The spray pump of a drone hangs under the sloping floor of a plastic tank. The tank has four threaded bosses, but they do not match the pump's feet. An adapter has to join the two.

Positions are from the pump's centre, in the plane of the tank's floor.
- Tank side: M5 blind inserts at (±46, ±30), in bosses that stand 4 mm proud of the floor.
- Pump side: a base 50 × 74 mm and 3 mm thick, with 4.5 mm holes at (±18, ±31). M4 screws, 8 mm long, go in from the pump's side; nothing can be reached behind.
- The pump weighs 400 g. A hard landing at 3 g makes that 12 N, and its motor vibrates.
- Spray and rinsing water reach it.
- Every gram costs flight time. 500 a year.

With no access behind, the pump's screws need threads in the adapter itself, and that sets its thickness. At 4 mm an M4 thread has almost six pitches. The 8 mm screws pass 3 mm of pump base and come out 1 mm behind, inside the 4 mm gap that the bosses leave.

The plate is laser-cut from 7075, 108 × 76 mm, which keeps about 5 mm of metal outside every hole. The M4 threads are drilled and tapped afterwards; the M5 screws get 5.5 mm clearance holes. Last of all the plate is anodised, because bare 7075 soon pits in spray and rinsing water.

A landing load of 12 N needs no full plate, so the middle is cut out. The 76 × 44 mm window saves about 37 g of 92 g and leaves a frame 16 mm wide that holds all eight holes.

The model, in FreeCAD:

```python
"""Pump plate."""

import FreeCAD as App
import Part
from FreeCAD import Vector

CLEAR = {3: 3.4, 4: 4.5, 5: 5.5}  # ISO 273 clearance holes
PLATE_CORNER = 8
PUMP_PLATE = (108, 76)
PUMP_PLATE_T = 4
PUMP_PLATE_SCREW = (46, 30)
PUMP_SCREW = (18, 31)


def corners(at):
    return [(at[0] * i, at[1] * j) for i, j in ((1, 1), (-1, 1), (-1, -1), (1, -1))]


def rounded_plate(length, width):
    box = Part.makeBox(length, width, PUMP_PLATE_T, Vector(-length / 2, -width / 2, 0))
    upright = [e for e in box.Edges if abs(e.CenterOfMass.z - PUMP_PLATE_T / 2) < 0.01]
    return box.makeFillet(PLATE_CORNER, upright)


plate = rounded_plate(*PUMP_PLATE)
cutters = [rounded_plate(PUMP_PLATE[0] - 32, PUMP_PLATE[1] - 32)]
for x, y in corners(PUMP_PLATE_SCREW):
    cutters.append(Part.makeCylinder(CLEAR[5] / 2, PUMP_PLATE_T, Vector(x, y, 0)))
for x, y in corners(PUMP_SCREW):
    cutters.append(Part.makeCylinder(4 / 2, PUMP_PLATE_T, Vector(x, y, 0)))

result = plate.cut(cutters)
Part.show(result)
```
